- Job: fills the middle of a quadcopter frame between two clamping plates and stops the arms from being driven inward in a crash. No crash force is set.
- Datum is the frame's centre, x across. Four arms, 8 mm thick, lie at 40° either side of the x axis.
- Each arm's inner end is a wedge. Its flanks would meet 24 mm from the centre and reach the full 17 mm width at 42 mm; the tip is rounded to 3 mm.
- Four M3 button heads, 5.7 mm across and 1.65 mm high, hang from the upper plate at (±15.25, ±15.25). A key must reach them from below.
- More such heads hang at (±21.5, ±35). The plates cover x = ±29 between the arms.
- One per aircraft, 2,000 a year.

The key has to be exactly as thick as the arms, or the plates would clamp one and not the other. It is therefore routed from 8 mm 7075-T6 sheet, the arms' own thickness. A key and its arms must come from the same sheet, as two 8 mm sheets can differ by a few tenths of a millimetre.

It starts as a 56 × 60 mm rectangle, which stays inside the plates and 2 mm short of the outer screw heads. Four notches repeat the arms' wedges with 0.1 mm of clearance. In a crash an arm closes that gap and bears with its rounded tip on the notch bottom, so its bolts don't take the whole blow in shear. The flanks would touch only after 0.23 mm of inward travel. The notch bottoms have a 3.1 mm radius, which a 5 mm cutter can follow.

Holes of 6.5 mm run right through for the four screw heads, so a key gets to them. About 3.4 mm of metal remains between each hole and the nearest notch. This wall backs the arm's tip; taken as a beam 6.5 mm long and fixed at both ends, it yields at about 9 kN. The outer corners are rounded to 1.5 mm, and there is a 12 mm hole in the centre.

The model, in build123d:

```python
"""Centre key. The four arm roots lie in its notches, and bear there in a crash."""

import math
from build123d import *

DIAGONAL = 570
MOTOR_R = DIAGONAL / 2
ARM_ANGLE = 40
ARM_ANGLES = (180 + ARM_ANGLE, -ARM_ANGLE, ARM_ANGLE, 180 - ARM_ANGLE)  # front left, front right, rear right, rear left, seen from the front
ARM_T = 8
ARM_W, ARM_ROOT, ARM_SHOULDER, ARM_ROOT_R = 17, 24, 42, 3  # pointed root
MOTOR_PAD = [(-21, ARM_W / 2, 8), (-12.5, 16.5, 5), (0, 12.5, 8), (13, 16.5, 5), (28, 4, 3)]  # from the motor's axis: along, across, radius
KEY_W, KEY_L, KEY_PLAY, CENTRE_HOLE, HEAD_HOLE = 56, 60, 0.1, 12, 6.5
STACK_PITCH = 30.5  # standard M3 square of flight stacks


def square(pitch, y=0):
    return [(sx * pitch / 2, y + sy * pitch / 2) for sy in (-1, 1) for sx in (-1, 1)]


STACK_PLACES = square(STACK_PITCH)


def outline(corners):
    """A polygon of (x, y, corner radius)."""
    points, ends = [Vector(x, y) for x, y, _ in corners], []
    with BuildSketch() as sketch:
        with BuildLine():
            for k, (corner, (_, _, radius)) in enumerate(zip(points, corners)):
                back, on = (points[k - 1] - corner).normalized(), (points[(k + 1) % len(points)] - corner).normalized()
                reach = radius / math.tan(math.radians(back.get_angle(on) / 2))
                ends.append((corner + back * reach, corner + on * reach))
                if radius:
                    TangentArc(*ends[-1], tangent=-back)
            for k in range(len(ends)):
                Line(ends[k - 1][1], ends[k][0])
        make_face()
    return sketch.sketch.face()


def arm_outline():
    half = [(ARM_SHOULDER, ARM_W / 2, 10)] + [(MOTOR_R + s, n, r) for s, n, r in MOTOR_PAD]
    return outline([(ARM_ROOT, 0, ARM_ROOT_R)] + [(s, -n, r) for s, n, r in half] + half[::-1])


root = offset(arm_outline(), KEY_PLAY)
with BuildPart() as key:
    with BuildSketch() as sketch:
        Rectangle(KEY_W, KEY_L)
        for angle in ARM_ANGLES:
            add(root, rotation=angle, mode=Mode.SUBTRACT)
        fillet([v for v in sketch.vertices() if abs(v.X) > KEY_W / 2 - 0.01 or abs(v.Y) > KEY_L / 2 - 0.01], 1.5)
        Circle(CENTRE_HOLE / 2, mode=Mode.SUBTRACT)
        with Locations(*STACK_PLACES):
            Circle(HEAD_HOLE / 2, mode=Mode.SUBTRACT)
    extrude(amount=ARM_T)

result = key.part
```
